- A grip for pulling a 22 mm wide laboratory carrier out of its track with a finger, and pushing it in.
- Datum: the carrier's front face, and heights from its underside.
- Socket: a 4 mm cross hole drilled 16.5 mm deep from the left side, its axis 1.5 mm behind the face and 41.5 up. It breaks through the face in a slot 2.6 mm high.
- Above it a wedge-shaped nose juts out 8 mm. Its underside rises from 44.4 at the face to 49 at the tip; its top is at 50.
- One tapped M3 hole in the face, 10.5 up. A 17 x 21 mm label, centred 17 up, should hide that screw.
- Load: 50 N forwards, anywhere on the grip.
- Room: 30 mm in front of the face, 22.5 mm wide, and above the underside, where a rail juts forward. A 15 mm finger must fit.
- Wiped with 70% ethanol. 1,000 a year.

The socket's slot is narrower than its bore, so a round tenon slid in from the side holds against a forward pull. It is 16 mm long and tapers from 3.8 to about 3.5 mm, always wider than the 2.6 mm slot. The single screw stops it sliding out again and steadies the foot.

Glass-filled nylon, moulded, gives the strength in a thin hook. It reaches 24 mm forward, with about 18 mm of finger room behind a 2.2 mm lip. With 50 N at the lip's lower edge, the bend sees 50 x 13 / (21.6 x 2.4² / 6) = 31 MPa; the nylon bears about 100.

A sloped rebate clears the nose by 0.3 mm in height. The 3 mm plate has a countersunk hole in a panel sunk 0.3 mm, so the label lies over the screw and below the surface. The arch and the tenon are drafted across the width, so one slide in the mould forms both.

The part in CadQuery (millimetres):

```python
"""Handle."""

import cadquery as cq
from math import cos, radians, tan

WIDTH = 22
HEIGHT = 50
NOSE_LENGTH = 8
NOSE_TIP, NOSE_SLOPE = 1, 30  # the nose is a wedge that covers the handle's root
SOCKET_X = 1.5
SOCKET_Z = 41.5
NOSE_ROOT_Z = HEIGHT - NOSE_TIP - NOSE_LENGTH * tan(radians(NOSE_SLOPE))
CLEARANCE_HOLE = 3.4
SINK_D = 6.72
HANDLE_SCREW_Z = 10.5  # height of the tapped hole in the carrier's face
PLATE_FOOT, SEAM = 1, 0.5
NOSE_PLAY = 0.3
PLATE_THICK = 3  # its foot is screwed to the body's front under the name label
TENON_D, TENON_LENGTH = 3.8, 16  # slides into the body's socket, and takes the pull at the hook's root
HOOK_REACH, HOOK_RADIUS, HOOK_THICK, HOOK_TIP, HOOK_EDGE = 24, 14, 2.2, 29, 0.8
ARCH_TOP, ARCH_FRONT_RADIUS, ARCH_ROOT_RADIUS = 45.5, 9.5, 8.5
ARCH_STEP = 0.2  # room for the slide's draft
PANEL, PANEL_Z, PANEL_CORNER, PANEL_DEPTH = (18, 22), 17, 1, 0.3  # sunk for the name label; it ends below the arch's slide
PANEL_DRAFT = 10
DRAFT = 0.6


def finger_room():
    """The arch under the hook, with its draft across the width."""
    front, back = HOOK_THICK - HOOK_REACH, -PLATE_THICK - ARCH_STEP
    return (
        cq.Workplane("XZ", origin=(0, WIDTH / 2, 0))
        .moveTo(front, HOOK_TIP - 1)
        .lineTo(back, HOOK_TIP - 1)
        .lineTo(back, ARCH_TOP - ARCH_ROOT_RADIUS)
        .tangentArcPoint((back - ARCH_ROOT_RADIUS, ARCH_TOP), relative=False)
        .lineTo(front + ARCH_FRONT_RADIUS, ARCH_TOP)
        .tangentArcPoint((front, ARCH_TOP - ARCH_FRONT_RADIUS), relative=False)
        .close()
        .extrude(WIDTH, taper=DRAFT)
    )


lean, rise = HOOK_REACH * tan(radians(DRAFT)), (NOSE_LENGTH + SEAM) * tan(radians(NOSE_SLOPE))
under_nose = NOSE_ROOT_Z - NOSE_PLAY

# plate and hook; the rebate clears the body's nose
handle = (
    cq.Workplane("XZ")
    .polyline([
        (-PLATE_THICK, PLATE_FOOT),
        (0, PLATE_FOOT),
        (0, under_nose),
        (-NOSE_LENGTH - SEAM, under_nose + rise),
        (-NOSE_LENGTH - SEAM, HEIGHT),
        (-HOOK_REACH, HEIGHT - lean),
        (-HOOK_REACH, HOOK_TIP + lean),
        (-PLATE_THICK, HOOK_TIP),
    ])
    .close()
    .extrude(WIDTH / 2, both=True)
)
handle = handle.edges(cq.selectors.NearestToPointSelector((-HOOK_REACH, 0, HEIGHT - lean))).fillet(HOOK_RADIUS)
handle = handle.edges(cq.selectors.NearestToPointSelector((-NOSE_LENGTH - SEAM, 0, under_nose + rise))).fillet(SEAM)

plan = (
    cq.Workplane("XY")
    .polyline([(0, -WIDTH / 2), (0, WIDTH / 2), (-HOOK_REACH, WIDTH / 2 - lean), (-HOOK_REACH, lean - WIDTH / 2)])
    .close()
    .extrude(HEIGHT)
)
handle = handle.intersect(plan)
handle = (
    handle.edges()
    .filter(lambda e: e.Center().x < -NOSE_LENGTH - 2 * SEAM and e.Center().z > HOOK_TIP + 1 and abs(e.Center().y) > 1)
    .fillet(HOOK_EDGE)
)
handle = handle.cut(finger_room())

# the tenon is flush with the far side, and bears with its thick end past the middle of the width
tenon = cq.Solid.makeCone(
    TENON_D / 2,
    TENON_D / 2 - TENON_LENGTH * tan(radians(DRAFT)),
    TENON_LENGTH,
    cq.Vector(SOCKET_X, WIDTH / 2 - TENON_LENGTH, SOCKET_Z),
    cq.Vector(0, 1, 0),
)
handle = handle.union(cq.Workplane(obj=tenon))

panel = (
    cq.Workplane("YZ", origin=(-PLATE_THICK, 0, PANEL_Z))
    .placeSketch(cq.Sketch().rect(*PANEL).vertices().fillet(PANEL_CORNER))
    .extrude(PANEL_DEPTH / cos(radians(PANEL_DRAFT)), taper=PANEL_DRAFT)
)
handle = handle.cut(panel)

handle = (
    handle.copyWorkplane(cq.Workplane("ZY", origin=(PANEL_DEPTH - PLATE_THICK, 0, 0)))
    .pushPoints([(HANDLE_SCREW_Z, 0)])
    .cskHole(CLEARANCE_HOLE, SINK_D, 90, depth=PLATE_THICK)
)

result = handle
```
